- Frames the front of the opening in a mower's shell through which the owner reaches dial and keys. It is seen from above and has a colour other than the cover round it.
- Datum: centre line, drive axle (y = 0, forward negative) and ground. The outer face is a given styling surface, from about 221 mm up at the front to 260 mm at the rear seams.
- Outline: front edge at y = −387, about 126 mm wide, shoulders from (±69, −352) out to (±162, −322), sides at x = ±162, rear seams from (±155, −248) inward to (±118, −179) and on to the opening. Cover and shell adjoin it there, with a visible gap of 0.5 mm.
- The shell's deck runs 3.1 mm under the styling surface, but is open between x = ±108 behind y = −296.
- Fastening points: wells 11.5 mm across in that deck at (±40, −318) and (±128, −240), floors about 21 mm under the surface, for 4.2 x 12 mm screws from below.
- Sun, rain, hands leaning on it, knocks in the parcel.
- 30,000 a year.

What shows is given, so the work lies in the wall and in what holds it. I mould it in ASA, which keeps its colour in the sun.

The wall is 2.8 mm. The deck begins 3.1 mm under the surface, so 0.3 mm remain: where the deck runs, a hand that leans on the trim presses it onto the deck, and the shell carries the load. The edges at the seams stand back by half the 0.5 mm gap.

Four bosses reach down to the wells' floors. They are 8.5 mm across at the foot, which leaves 1.5 mm all round in the 11.5 mm wells for moulding tolerances. Each has a 3.35 mm pilot hole for its screw. As the screws come from below, none shows, and all surfaces draw straight up and down.

The bosses could still show, as four dimples in the face. Pilot holes 16 mm deep would leave about 5 mm of solid plastic under the face, against 2.8 mm beside it, and the bosses' own walls are about as thick as the trim's, so the face would sink there as it cools. The holes are therefore about 18 mm deep, which leaves about 3 mm, and the wall's underside has a ring 2 mm wide and 0.7 mm deep taken out round each boss. A fine grain on the face hides the little that remains.

A groove 1.2 mm wide and 0.6 mm deep follows the raised frame. It is decoration, and leaves 2.2 mm of wall. It also runs over the two rear bosses, and where it crosses the rings round them only 2.8 − 0.6 − 0.7 = 1.5 mm would remain. So each of these two rings is left out for 4 mm at both crossings, which keeps the 2.2 mm. Over the edge of the two rear pilot holes the groove leaves about 2 mm.

CAD program (build123d, mm):

```python
"""Trim."""

import functools
import math
from bisect import bisect
from itertools import accumulate
from build123d import *

_, o = "straight", "curved"
FLANK = [  # belt, arch crease, arch crown, foot of the arch, top of the side panel, foot and top of the bumper, edge of the cover
    [(0, -458, 90), _, _, _, (0, -456, 111), (0, -452, 114), (0, -440, 162), (0, -435, 169)],
    [(53, -455, 90), _, _, _, (53, -453, 111), (52, -449, 114), (50, -437, 162), (49, -432, 169)],
    [(108, -443, 90), _, _, _, (107, -441, 112), (106, -437, 115), (103, -426, 163), (101, -421, 170)],
    [(160, -425, 90), _, _, _, (159, -423, 114), (158, -419, 118), (154, -410, 165), (152, -406, 172)],
    [(203, -404, 90), _, _, _, (202, -402, 116), (200, -399, 121), (195, -393, 167), (192, -390, 174)],
    [(231, -378, 90), _, _, _, (228, -376, 119), (224, -375, 126), (219, -371, 169), (216, -368, 176)],
    [(241, -346, 89), (240.5, -346, 96), _, (237, -346, 103), (235, -344, 129), (229, -353, 139), (227, -343, 171), (224, -340, 178)],
    [(245, -313, 88), (244.5, -313, 95), _, (238.5, -313, 103), (233, -316, 164), (230, -321, 169), (228, -314, 174), (225, -310, 180)],
    [(248, -270, 88), (247.5, -270, 96), _, (240, -270, 104), (234, -272, 169), _, _, (227, -268, 183)],
    [(249, -215, 87), (248.5, -215, 98), _, (241, -215, 106), (233, -215, 173), _, _, (226, -215, 186)],
    [(249, -165, 86), (248.5, -162, 100), _, (240, -167, 109), (232, -168, 177), _, _, (225, -168, 190)],
    [(249, -128, 85), (248, -132, 102), _, (240, -142, 112), (232, -143, 179), _, _, (224, -138, 192)],
    [(249, -105, 85), (247, -123, 128), _, (238, -134, 133), (232, -131, 180), _, _, (224, -119, 194)],
    [(249, -82, 85), (242, -108, 168), _, (233, -120, 173), (230, -116, 185), _, _, (223, -106, 196)],
    [(249, -55, 85), (236, -83, 197), (228, -88, 202), (219, -90, 208), _, _, _, _],
    [(249, -22, 88), (233, -49, 217), (215, -53, 227), (196, -52, 232), _, _, _, _],
    [(248, 10, 103), (231, -8, 227), (212, -9, 238), (186, -7, 245), o, o, o, (165, 1, 249)],
    [(246, 45, 123), (231, 35, 222), (211, 40, 234), (186, 42, 242), o, o, o, (160, 46, 246)],
    [(243, 80, 145), (233, 72, 204), (211, 80, 215), (186, 81, 224), o, o, o, (155, 80, 236)],
    [(240, 106, 150), (236, 103, 170), (212, 111, 179), (188, 111, 193), o, o, o, (152, 107, 215)],
    [(238, 124, 130), (234, 119, 146), (205, 125, 157), (178, 126, 173), o, o, o, (143, 124, 199)],
    [(190, 137, 135), (185, 133, 152), (165, 135, 166), (146, 135, 180), o, o, o, (120, 131, 200)],
    [(120, 153, 150), (118, 150, 165), (108, 147, 177), (97, 144, 188), o, o, o, (83, 137, 204)],
    [(57, 159, 158), (56, 156, 172), (52, 152, 182), (47, 147, 193), o, o, o, (41, 139, 209)],
    [(0, 160, 158), (0, 157, 173), (0, 153, 183), (0, 148, 193), o, o, o, (0, 140, 209)]]
CROWN = [  # lip, foot and crest of the scoop, dome, foot of the ridge, ledge, foot and top of the plateau, top and bottom of the opening
    [(0, -431, 186), (0, -422, 196), (0, -410, 205), (0, -386, 221), (0, -361, 234), (0, -355, 241), (0, -340, 245), (0, -335, 249), (0, -284, 254), (0, -270, 236)],
    [(48, -428, 186), (47, -419, 196), (45, -407, 205), (42, -384, 221), (38, -359, 234), (36, -353, 241), (31, -339, 245), (30, -334, 249), (24, -284, 254), (20, -270, 236)],
    [(99, -417, 187), (96, -408, 197), (92, -397, 206), (85, -376, 222), (76, -353, 235), (73, -347, 242), (62, -336, 245), (60, -331, 249), (48, -282, 254), (41, -268, 236)],
    [(149, -402, 189), (144, -394, 199), (137, -383, 208), (125, -365, 224), (110, -343, 237), (106, -338, 243), (91, -329, 246), (88, -325, 250), (69, -280, 254), (60, -266, 236)],
    [(189, -386, 190), (183, -378, 200), (173, -367, 210), (157, -351, 225), (138, -331, 239), (133, -327, 244), (115, -320, 247), (110, -316, 250), (85, -275, 254), (76, -262, 237)],
    [(213, -365, 192), (207, -359, 201), (197, -349, 211), (178, -333, 227), (157, -313, 241), (150, -310, 246), (130, -303, 248), (124, -300, 251), (96, -263, 254), (87, -253, 238)],
    [(221, -339, 194), (216, -336, 202), (209, -330, 210), (186, -310, 228), (162, -288, 243), (154, -287, 248), (134, -279, 250), (128, -278, 253), (100, -246, 255), (92, -240, 239)],
    [(222, -309, 196), (218, -306, 202), (214, -303, 209), (189, -283, 229), (160, -260, 245), (152, -259, 250), (133, -253, 252), (127, -252, 254), (101, -228, 256), (94, -224, 240)],
    [(224, -268, 199), (207, -258, 212), (202, -262, 223), (183, -243, 237), (154, -222, 249), (147, -221, 254), (126, -218, 256), (120, -217, 258), (101, -205, 258), (94, -203, 241)],
    [(223, -215, 202), (186, -205, 229), (180, -210, 240), (164, -198, 246), (146, -185, 252), _, _, (118, -182, 260), (101, -176, 260), (94, -175, 241)],
    [(222, -168, 205), (181, -162, 236), (175, -162, 245), (158, -157, 250), (141, -152, 254), _, _, (118, -150, 262), (101, -146, 262), (94, -146, 241)],
    [(221, -136, 207), (180, -133, 238), (174, -132, 246), (156, -129, 251), (139, -126, 255), _, _, (117, -126, 262), (101, -124, 262), (94, -126, 241)],
    [(220, -116, 207), (180, -110, 239), (173, -109, 247), (155, -106, 251), (137, -104, 255), _, _, (115, -104, 262), (95, -103, 262), (87, -106, 240)],
    [(215, -100, 208), (180, -88, 239), (173, -86, 247), (154, -83, 251), (135, -80, 255), _, _, (113, -80, 262), (90, -82, 262), (80, -85, 238)],
    [_, (179, -64, 239), (172, -61, 246), (155, -56, 251), (131, -50, 255), _, _, (111, -50, 262), (89, -52, 262), (79, -53, 237)],
    [_, _, (168, -33, 247), (150, -24, 252), (124, -15, 255), _, _, (108, -15, 261), (87, -16, 261), (77, -17, 236)],
    [o, o, o, (139, 12, 252), (118, 20, 254), _, _, (103, 20, 260), (84, 18, 260), (74, 16, 235)],
    [o, o, o, (129, 50, 250), (109, 51, 251), _, _, (96, 50, 259), (81, 46, 259), (72, 43, 235)],
    [o, o, o, (121, 80, 244), (101, 78, 246), _, _, (90, 75, 257), (78, 68, 257), (70, 63, 235)],
    [o, o, o, (112, 101, 235), (97, 98, 239), _, _, (87, 93, 255), (75, 85, 256), (67, 78, 235)],
    [o, o, o, (106, 115, 224), (92, 112, 231), _, _, (81, 105, 254), (70, 96, 255), (63, 89, 235)],
    [o, o, o, (93, 123, 221), (82, 122, 230), _, _, (70, 111, 253), (60, 101, 254), (55, 95, 235)],
    [o, o, o, (67, 129, 222), (60, 125, 231), _, _, (52, 113, 253), (44, 103, 254), (40, 97, 235)],
    [o, o, o, (33, 131, 223), (30, 126, 232), _, _, (26, 114, 253), (22, 104, 254), (20, 98, 235)],
    [o, o, o, (0, 131, 223), (0, 126, 232), _, _, (0, 114, 253), (0, 104, 254), (0, 98, 235)]]
SKIN_SOFT = [0.15, 1.6, 20, 4, 1.2, 1, 4, 3, 8, 4, 2.5, 20, 0.8, 1.2, 0.8, 1, 2.2]  # how far each line is blended: length x angle
SKIN_COVED, SKIN_COVE = (2, 16, 17), 1.5  # the sharpest lines, at the arch and round the plateau, are rounded inside too, over so much to each side
SKIN_FOOT, SKIN_DRAFT, SKIN_PANELS = 36, 1.5, (0, 5, 13, 24)  # the stations at which nose, side and tail meet
SHELL_WALL = 4.2
COVER_WALL = 2.8
SEAM = 0.5
RIDGE_SIDE = [(101, 82, 100), (120, 10, 400), (135, -68, 400), (143, -177, 6), (151, -194, 10), (155, -248, 3)]
TRIM_OUT = [(161.5, -256, 3), (162, -322, 52), (69, -352, 1.5), (63, -381, 16), (0, -387, 300)]
TRIM_SEAM = [(130, -216, 20), (118, -179, 3), (60, -160)]
TRIM_LINE = [(70, -205), (117, -212, 3), (141, -265, 20), (139, -318, 40), (70, -341, 150), (0, -347, 300)]  # the groove round the trim's plateau
LINE_W, LINE_DEEP = 1.2, 0.6
RING_W, RING_DEEP, RING_GAP = 2, 0.7, 4  # the ring taken out of the wall's underside round each boss, and its gaps under the groove
HOLE_ROOF = 3.2  # what the pilot holes leave under the face, so that it doesn't sink
TRIM_SCREWS = [(40, -318), (128, -240)]
SCREW = (4.2, 12, 3.35, 4.6, 9)
PIN_DRAFT = 0.6


def filled(row):
    """A station with its left-out points put in."""
    known = [k for k, p in enumerate(row) if not isinstance(p, str)]
    out = []
    for k, p in enumerate(row):
        if k in known:
            out.append(Vector(p))
            continue
        n = bisect(known, k)
        near = known[n - 1:n + 1] if p == _ else known[n - 2:n + 1] if k - known[n - 2] > known[n + 1] - k else known[n - 1:n + 2]
        if p == o:
            run = dict(zip(near, accumulate([0] + [math.dist(row[a], row[b]) for a, b in zip(near, near[1:])])))
            a, b = known[n - 1], known[n]
            at = run[a] + (run[b] - run[a]) * (k - a) / (b - a)
        else:
            run, at = dict(zip(near, near)), k
        out.append(sum((Vector(row[a]) * math.prod((at - run[b]) / (run[a] - run[b]) for b in near if b != a) for a in near), Vector()))
    return out


def run_on(half):
    """The stations of the left half, run on past the middle plane at both ends."""
    twin = [[Vector(-p.X, p.Y, p.Z) for p in row] for row in half]
    return twin[2:0:-1] + half + twin[-2:-4:-1]


def blended(net, soft, depth):
    """The lines of a net, moved inward by depth, each crease opened into a blend, or only eased where it is blunt and hidden: a list of bands, each a list of lines."""
    rows, hidden = [], depth > 1
    for before, row, after in zip(net, net[1:], net[2:]):
        rises = [b - a for a, b in zip(row, row[1:])]
        sides = [[(b - a).cross(rise).normalized() for rise in pair] for a, b, pair in zip(before, after, zip(rises[:1] + rises, rises + rises[-1:]))]
        moved = [p - (m + n) * (depth / (1 + m.dot(n))) for p, (m, n) in zip(row, sides)]
        blends = [moved[:1]]
        for j, size in enumerate(soft, 1):
            turn, p, coved = math.radians(sides[j][0].get_angle(sides[j][1])) + 1e-3, moved[j], hidden and j in SKIN_COVED
            a, b = (p + (moved[i] - p) * min(0.4, SKIN_COVE / (moved[i] - p).length if coved else size / turn / (row[i] - row[j]).length) for i in (j - 1, j + 1))
            blends.append([p + (a + b - p * 2) * 0.15] if hidden and not coved else [a * (1 - t) ** 2 + p * 2 * t * (1 - t) + b * t * t for t in (0, 1 / 3, 2 / 3, 1)])
        rows.append(blends + [moved[-1:]])
    lines = [list(zip(*blend)) for blend in zip(*rows)]
    return [band for low, high in zip(lines, lines[1:]) for band in ([low[-1], high[0]], high)][:-1]


def curve(line):
    """The smooth curve of a line's control points, from the middle plane at the nose to that at the tail: an edge for each of nose, side and tail."""
    edges = []
    for p in (line[first:last + 3] for first, last in zip(SKIN_PANELS, SKIN_PANELS[1:])):
        poles = [(p[0] + p[1] * 4 + p[2]) / 6, (p[1] * 2 + p[2]) / 3, *p[2:-2], (p[-2] * 2 + p[-3]) / 3, (p[-1] + p[-2] * 4 + p[-3]) / 6]
        edges.append(Edge.make_bspline(poles, [0, 0, 0, *range(len(p) - 2), *[len(p) - 3] * 3], 3))
    return Wire(edges)


def lofted(bands):
    return [face for band in bands if len(band) > 1 for face in Shell.make_loft([curve(line) for line in band], ruled=len(band) == 2).faces()]


def walled(outer, inner):
    """The wall between two lofted surfaces, closed at its rims and on the middle plane."""
    faces = lofted(outer + inner + [[outer[0][0], inner[0][0]], [outer[-1][-1], inner[-1][-1]]])
    return Solid(Shell(faces + [Face(wire) for wire in Wire.combine([e for f in faces for e in f.edges() if on_middle(e)], 1e-4)]))


def on_middle(shape):
    return all(abs(v.X) < 1e-4 for v in shape.vertices()) and abs(shape.center().X) < 1e-3


def whole(half):
    """A left half and its mirror image as one solid."""
    faces = Compound([f for f in half.faces() if not on_middle(f)])
    return Solid(Shell(faces.faces() + flipped(faces).faces()))


def corners(points, grow=0.0, mirrored=False):
    """The corners (x, y, radius) of an outline, anticlockwise and grown all round; mirrored about x = 0 if asked. Gives each one's place, radius, and ways in and out."""
    points = list(points) + [(-p[0], *p[1:]) for p in points[::-1] if p[0] and mirrored]
    if sum(a[0] * b[1] - b[0] * a[1] for a, b in zip(points, points[1:] + points[:1])) < 0:
        points.reverse()
    for a, p, b in zip(points[-1:] + points, points, points[1:] + points[:1]):
        u, v = (Vector(p[:2]) - Vector(a[:2])).normalized(), (Vector(b[:2]) - Vector(p[:2])).normalized()
        turn = math.atan2(u.cross(v).Z, u.dot(v))
        corner = Vector(p[:2]) + Vector(u.Y + v.Y, -u.X - v.X) * (grow / (1 + u.dot(v)))
        yield corner, max(p[2] + math.copysign(1, turn) * grow, 0.3) if len(p) > 2 and abs(turn) > 1e-4 else 0, u, v


def outline(points, grow=0.0, mirrored=False):
    """A face with rounded corners."""
    arcs = []
    for corner, radius, u, v in corners(points, grow, mirrored):
        reach = radius * math.tan(abs(math.atan2(u.cross(v).Z, u.dot(v))) / 2)
        arcs.append((corner - u * reach, corner + v * reach, u))
    edges = []
    for (start, end, way), following in zip(arcs, arcs[1:] + arcs[:1]):
        if (end - start).length > 1e-6:
            edges.append(Edge.make_tangent_arc(start, way, end))
        edges.append(Edge.make_line(end, following[0]))
    return Face(Wire(edges))


def prism(face, z0, z1, plane=Plane.XY):
    return Solid.extrude(plane.offset(z0) * face, plane.z_dir * (z1 - z0))


def half_section(points):
    """A half section (radius, z, corner radius) to revolve about z."""
    return Plane.XZ * outline(points)


def turned(points, at=(0, 0, 0)):
    return Pos(*at) * Solid.revolve(half_section(points), 360, Axis.Z)


def peg(x, y, z0, z1, d, draft=1.0):
    """A boss or core pin, d across at z0, which narrows toward z1."""
    return turned([(0, z0), (d / 2, z0), (d / 2 - abs(z1 - z0) * math.tan(math.radians(draft)), z1), (0, z1)], (x, y, 0))


def flipped(solid):
    return solid.mirror(Plane.YZ)


def clip(solid, *others):
    """What a solid shares with all the others."""
    for other in others:
        solid = Compound((solid & other).solids())
    return solid


@functools.cache
def skin_bands(depth):
    half = [filled(low + high) for low, high in zip(FLANK, CROWN)]
    belt = [Vector(-half[1][0].X, half[1][0].Y, 0)] + [row[0] for row in half] + [Vector(-half[-2][0].X, half[-2][0].Y, 0)]
    for row, before, after in zip(half, belt, belt[2:]):
        out = (after - before).cross(Vector(0, 0, 1)).normalized()
        row[:0] = [Vector(row[0].X, row[0].Y, SKIN_FOOT) + out * math.tan(math.radians(SKIN_DRAFT)) * (row[0].Z - SKIN_FOOT)]
    return blended(run_on(half), SKIN_SOFT, depth)


@functools.cache
def skin(top, under, first=0, last=18):
    """The left half of the shell's skin between two depths, from one of its lines to another."""
    return walled(skin_bands(top)[2 * first:2 * last - 1], skin_bands(under)[2 * first:2 * last - 1])


@functools.cache
def on_skin(x, y):
    """The point of the skin over a place on its left half, and the way it faces there."""
    point, normal = max(skin(0, SHELL_WALL).find_intersection_points(Axis((max(x, 0.05), y, 300), (0, 0, -1))), key=lambda hit: hit[0].Z)
    return Vector(x, y, point.Z), normal * math.copysign(1, normal.Z)


def hung(x, y, z, d, depth, draft=1.0):
    """A boss that hangs from the skin down to z, where it is d across; it ends depth under the skin's face."""
    point, normal = on_skin(x, y)
    return peg(x, y, z, point.Z + 25, d, -draft) - Solid.make_cylinder(80, 80, Plane(point - normal * depth, z_dir=normal))


def trim_zone(grow=0.0):
    return prism(outline(TRIM_OUT[::-1] + [RIDGE_SIDE[-1][:2]] + TRIM_SEAM, grow, True), 150, 280)


@functools.cache
def boss_foot(x, y):
    """The height at which a boss of the cover or trim stands in its well of the shell."""
    return round(on_skin(abs(x), y)[0].Z) - 21


def screw_bosses(places):
    """Each reaches 1 mm into the wall that its ring leaves."""
    return [hung(x, y, boss_foot(x, y), SCREW[4] - 0.5, COVER_WALL - RING_DEEP - 1, 0.5) for x, y in places]


def pilot_holes(places):
    return [peg(x, y, boss_foot(x, y) - 1, on_skin(x, y)[0].Z - HOLE_ROOF, SCREW[2], PIN_DRAFT) for x, y in places]


with BuildPart() as half:
    add(clip(skin(0, COVER_WALL, 10, 18), trim_zone(-SEAM / 2)))
    line = prism(outline(TRIM_LINE, LINE_W / 2, True), 200, 280) - prism(outline(TRIM_LINE, -LINE_W / 2, True), 190, 290)
    add(line - skin(LINE_DEEP, 4, 10, 18), mode=Mode.SUBTRACT)
    gap = prism(outline(TRIM_LINE, RING_GAP / 2, True), 200, 280) - prism(outline(TRIM_LINE, -RING_GAP / 2, True), 190, 290)
    # The bosses fill the middle of these hollows, which leaves the rings
    add([clip(peg(x, y, boss_foot(x, y) + 15, 280, SCREW[4] + 2 * RING_W), skin(COVER_WALL - RING_DEEP, 4, 10, 18)) - gap for x, y in TRIM_SCREWS], mode=Mode.SUBTRACT)
    add(screw_bosses(TRIM_SCREWS))
    add(pilot_holes(TRIM_SCREWS), mode=Mode.SUBTRACT)
with BuildPart() as trim:
    add(whole(half.part))

result = trim.part
```
